Design the moving half of a robot's claw. Each robot has two, so 1,000 a year.

Datum is the claw servo's axis; "out" is towards the fingertips, and "side" is towards this jaw. The servo's horn faces are 50 mm apart, each with four M2 threads on a 14 mm circle and an 8 mm centre pocket. One horn drives, with up to 2.94 N m when stalled on a hard object; the other idles.

Two fixed fingers stand opposite. They slope from 28 out, 16 on the far side, to tips 47 out and nearly level with the axis, with a gap of 18 mm between them. The jaw should close into that gap and open by 85°.

The servo's case reaches 10.2 out and 10 to the side. Its lead plugs in on the jaw's side, 6 mm behind the axis; the plug reaches 12 mm to the side before the lead bends.

The jaw spans both horns, so it is a U with cheeks 50 mm apart inside, narrowing to a 16 mm tongue. That leaves 1 mm each side in the fingers' gap. The web's outside lies 16.5 mm to the side; it starts 11 mm out, clear of the lead behind the axis. The tongue bends in by 52° and ends 44 mm out.

It is 2.5 mm aluminium 5052-H32, laser-cut and bent. A hard object halfway along the tongue takes about 180 N at stall and puts some 105 MPa in the tongue's root, under the 193 MPa yield. Square on the very tip, 2.94 N m / 24.6 mm = 120 N. Acting 18 mm from the root of a 16 × 2.5 mm section, that gives about 130 MPa, and more at the corners. The web is worse off: between the driven cheek and the tongue it is 17 mm wide, and the whole torque twists it. The shear is 2940 / (0.30 × 17 × 2.5²) = 92 MPa, which counts √3 times against yield: roughly 160 MPa. Both are under yield, so the jaw bears the servo's stall. In 2 mm sheet the root would reach about 200 MPa and the web 240 MPa, a quarter over yield, and the jaw could take a set. The extra half millimetre lies on the outside, so that the inner faces keep their clearances, and makes the jaw a quarter heavier. M2 × 5 screws still reach 2.5 mm into the horns. Fillets of 3 mm ease the root.

The model, in FreeCAD:

```python
"""Jaw. Swings on both horns of the claw servo; its tongue closes between the two fixed fingers, and its web clears the servo's lead.
The web's outside lies on z = 0, and the servo's axis runs along x at y = 0, z = 16.5. y points out, z from the web towards the axis."""

import math
import FreeCAD as App
import Part
from FreeCAD import Vector

STOUT = 2.5  # the servo's whole stall torque twists the web; 2 would yield
M2_CLEAR = 2.4
SERVO_H = 38
SCREW_R = 7  # four M2 on this radius, on every horn and on both faces of the case
HORN_FACE = 6
ROUND_HOLES = [(SCREW_R, 0), (0, SCREW_R), (-SCREW_R, 0), (0, -SCREW_R)]
FORK_W = SERVO_H + 2 * (HORN_FACE + STOUT)  # outside of a bracket that spans both horns
EAR_END = 10
EAR_BORE = 8
JAW_DEPTH, JAW_HEEL, JAW_FROM, JAW_TO, JAW_WAIST = 16.5, 2, 11, 28, 9
TONGUE_ROOT, TONGUE_W, TONGUE_L, TONGUE_ANGLE, TONGUE_FILLET = 33.5, 16, 17, 52, 3  # the bend starts just beyond the fillets


def contour(*corners):
    """An outline through corners (x, y) or (x, y, radius)."""
    points = [Vector(c[0], c[1], 0) for c in corners]
    turns = []
    for i, c in enumerate(corners):
        p = points[i]
        if len(c) == 3:
            a = (points[i - 1] - p).normalize()
            b = (points[(i + 1) % len(points)] - p).normalize()
            angle = a.getAngle(b) / 2
            reach = c[2] / math.tan(angle)
            middle = p + (a + b).normalize() * (c[2] / math.sin(angle) - c[2])
            turns.append((p + a * reach, middle, p + b * reach))
        else:
            turns.append((p,))
    edges = []
    for i, turn in enumerate(turns):
        edges.append(Part.makeLine(turns[i - 1][-1], turn[0]))
        if len(turn) == 3:
            edges.append(Part.Arc(*turn).toShape())
    return Part.Face(Part.Wire(edges))


half, flat, tongue, r = FORK_W / 2, FORK_W / 2 - 2 * STOUT, TONGUE_W / 2, 2 * STOUT
setback = r * math.tan(math.radians(TONGUE_ANGLE / 2))
bend_y = TONGUE_ROOT - setback
up = Vector(0, 0, STOUT)

# the cheek, drawn with x along the jaw's y and y along its z
cheek = contour((JAW_HEEL, r), (JAW_TO, r), (JAW_TO, 5.5), (22, JAW_WAIST, 6), (14.5, JAW_WAIST, 6), (10.5, 12.5, 6), (8.6, 20.5), (0, JAW_DEPTH), (-4.5, 7.6)).extrude(up)
cheek = cheek.fuse(Part.makeCylinder(EAR_END, STOUT, Vector(0, JAW_DEPTH, 0))).removeSplitter()
cheek = cheek.cut(Part.makeCylinder(EAR_BORE / 2, STOUT, Vector(0, JAW_DEPTH, 0)))
for x, y in ROUND_HOLES:
    cheek = cheek.cut(Part.makeCylinder(M2_CLEAR / 2, STOUT, Vector(x, JAW_DEPTH + y, 0)))
cheek = cheek.transformed(App.Placement(Vector(half - STOUT, 0, 0), App.Rotation(Vector(1, 1, 1), 120)).toMatrix())

cheek_bend = Part.makePolygon([Vector(flat, JAW_HEEL, 0), Vector(flat, JAW_TO, 0), Vector(flat, JAW_TO, STOUT), Vector(flat, JAW_HEEL, STOUT), Vector(flat, JAW_HEEL, 0)])
cheek_bend = Part.Face(cheek_bend).revolve(Vector(flat, 0, r), Vector(0, -1, 0), 90)

# the cheek's edge runs on through the bend, without a notch
start, run = Vector(flat, JAW_HEEL, r), JAW_FROM - JAW_HEEL
spine = Part.Wire([Part.makeLine(start, start + Vector(0, run, 0))])
helix = Part.makeHelix(4 * run, run, 1)
helix.Placement = App.Placement(start, App.Rotation(Vector(1, 0, 0), -90))
quarter = [(0, 1), (1, 0), (r + 1, 0), (r + 1, r + 1), (0, r + 1), (0, 1)]
sweep = Part.BRepOffsetAPI.MakePipeShell(spine)
sweep.setAuxiliarySpine(Part.Wire(helix.Edges), False, 0)
sweep.add(Part.makePolygon([start + Vector(x, 0, -y) for x, y in quarter]))
sweep.build()
sweep.makeSolid()
slant = sweep.shape().common(Part.makeBox(2 * r, JAW_TO, 2 * r, Vector(flat, 0, -r)))

web = contour((0, JAW_FROM), (flat, JAW_FROM), (flat, JAW_TO), (tongue, JAW_TO, TONGUE_FILLET), (tongue, bend_y), (0, bend_y)).extrude(up)

tongue_bend = Part.makePolygon([Vector(0, bend_y, 0), Vector(tongue, bend_y, 0), Vector(tongue, bend_y, STOUT), Vector(0, bend_y, STOUT), Vector(0, bend_y, 0)])
tongue_bend = Part.Face(tongue_bend).revolve(Vector(0, bend_y, r), Vector(1, 0, 0), TONGUE_ANGLE)
tongue_leg = contour((0, setback), (tongue, setback), (tongue, TONGUE_L, 3), (0, TONGUE_L)).extrude(up)
tongue_leg = tongue_leg.transformed(App.Placement(Vector(0, TONGUE_ROOT, 0), App.Rotation(Vector(1, 0, 0), TONGUE_ANGLE)).toMatrix())

jaw = web.multiFuse([tongue_bend, tongue_leg, cheek_bend, cheek]).removeSplitter()
jaw = jaw.cut(slant)
jaw = jaw.fuse(jaw.mirror(Vector(0, 0, 0), Vector(1, 0, 0))).removeSplitter()

result = jaw
Part.show(result)
```
